This is the upper plate of a drone's centre frame; 1,000 a year. All positions are from its centre, nose toward -y.

- Four arm stubs at 45 degrees to the axes, each in clamps at 73 and 122 mm. Per clamp: M4 bolts ±27.5 mm and 3.9 mm pegs ±15 mm from the stub's line. Each outer clamp lifts with 1,920 N.
- The circuit board below must lift out upward. It is a cross with arms 48 mm wide reaching 84 mm, joined by edges from (60, 24) to (24, 60).
- M3 posts: upward at (±44, ±78), downward at (±72, ±174). M4 canopy screws at (±106, ±84.5).
- Receiver mast: M4 stud at (0, -112), 3.9 mm pin at (9, -112).
- A 10 mm screwdriver passes at x = ±12, y = -135, leaning 34 degrees.

Room: radius 145 mm, plus nose and tail bays to x = ±91, y = ±183, their corners cut from (91, 158) to (78, 183).

The board decides this plate. Its opening follows the cross with 1.5 mm play all round, so the board comes out without undoing any clamp. The nearest clamp bolt hole still has 4.4 mm of plate beside it.

Phenolic laminate, 3 mm thick, is routed and drilled. It insulates, and at this volume a plate with so many holes needs only a program.

Four ears reach out to y = 181 for the far posts, and stay about 3 mm clear of the bays' cut corners. Their inside corners have a 3 mm radius for the cutter. A notch 36 mm wide and 10 mm deep in the front edge lets the screwdriver past; the rear edge has the same.

Posts and canopy screws get press-in nuts, in holes of 4.2 mm for M3 and 5.4 mm for M4. The mast's stud has a 4.2 mm hole and its pin a 4.0 mm one, which keeps the receiver from turning.

The part in CadQuery (millimetres):

```python
"""Top plate."""

import math
import cadquery as cq

CORNERS = (-135, -45, 45, 135)
CATCH_AT = (106, 84.5)
CHIN_SCREW = (72, 174)
PLATE_T, PLATE_R, PLATE_CORNER = 3, 143, 12
CLAMP_RS = (73, 122)
CLAMP_BOLT = 27.5
PLATE_PEG = 15
PLATE_PEG_D = 3.9
PLATE_EAR = ((87, 100), (87, 158), (76, 181), (66, 181), (24, 134), (24, 100))     # carries a downward post
BAY_PLAY, DRIVER_NOTCH = 1.5, (36, 20)               # the board lifts out through the top plate, and a screwdriver passes its front edge
DECK_POST = (44, 78)
BOARD_ARM, BOARD_W, BOARD_CUT = 84, 24, 60           # the board is a cross that reaches between the stubs
GPS_AT = (0, -112)
GPS_PIN = 9


def sin(a):
    return math.sin(math.radians(a))


def cos(a):
    return math.cos(math.radians(a))


def turned(p, a):
    return (p[0] * cos(a) - p[1] * sin(a), p[0] * sin(a) + p[1] * cos(a))


def fourfold(x, y):
    return [(x, y), (-x, y), (-x, -y), (x, -y)]


CATCHES = fourfold(*CATCH_AT)
CHIN_SCREWS = fourfold(*CHIN_SCREW)
CLAMP_BOLTS = [turned((r, s * CLAMP_BOLT), a) for a in CORNERS for r in CLAMP_RS for s in (-1, 1)]
PLATE_PEGS = [turned((r, s * PLATE_PEG), a) for a in CORNERS for r in CLAMP_RS for s in (-1, 1)]
DECK_POSTS = fourfold(*DECK_POST)
CLINCH_HOLE = {3: 4.2, 4: 5.4}


def plate_blank():
    """The plate with its four ears, without holes."""
    flat = PLATE_R - 7
    square = cq.Workplane("XY").rect(2 * flat, 2 * flat).extrude(PLATE_T)
    ears = (
        cq.Workplane("XY").polyline(PLATE_EAR).close().extrude(PLATE_T)
        .edges("|Z").fillet(5)
        .mirror("YZ", union=True)
        .mirror("XZ", union=True)
    )
    blank = (
        cq.Workplane("XY").circle(PLATE_R).extrude(PLATE_T)
        .intersect(square)
        .edges("|Z").fillet(PLATE_CORNER)
        .union(ears)
    )

    # rounds the inside corners for the cutter
    side = PLATE_EAR[0][0]
    (x1, y1), (x0, y0) = PLATE_EAR[3:5]
    nooks = fourfold(side, math.sqrt(PLATE_R**2 - side**2))
    nooks += fourfold(x0 + (flat - y0) * (x1 - x0) / (y1 - y0), flat)
    return (
        blank.edges("|Z")
        .filter(lambda e: any(math.dist((e.Center().x, e.Center().y), n) < 0.1 for n in nooks))
        .fillet(3)
    )


BOARD_PLAN = [turned(p, a) for a in (0, 90, 180, 270) for p in ((BOARD_CUT, -BOARD_W), (BOARD_ARM, -BOARD_W), (BOARD_ARM, BOARD_W), (BOARD_CUT, BOARD_W))]

board = cq.Wire.makePolygon([cq.Vector(*p) for p in BOARD_PLAN], close=True)
board = board.fillet2D(2, board.Vertices())
bay = cq.Workplane("XY").newObject(board.offset2D(BAY_PLAY)).toPending().extrude(PLATE_T)

notches = (
    cq.Workplane("XY")
    .pushPoints([(0, PLATE_R - 7), (0, 7 - PLATE_R)])
    .rect(*DRIVER_NOTCH)
    .extrude(PLATE_T)
    .edges("|Z").fillet(6)
)

plate = plate_blank().cut(bay).cut(notches)
for d, places in (
    (4.5, CLAMP_BOLTS),
    (PLATE_PEG_D + 0.1, PLATE_PEGS),
    (CLINCH_HOLE[3], [*DECK_POSTS, *CHIN_SCREWS]),
    (CLINCH_HOLE[4], CATCHES),
    (4.2, [GPS_AT]),
    (4, [(GPS_AT[0] + GPS_PIN, GPS_AT[1])]),
):
    holes = cq.Workplane("XY").pushPoints(places).circle(d / 2).extrude(PLATE_T)
    plate = plate.cut(holes)

result = plate
```
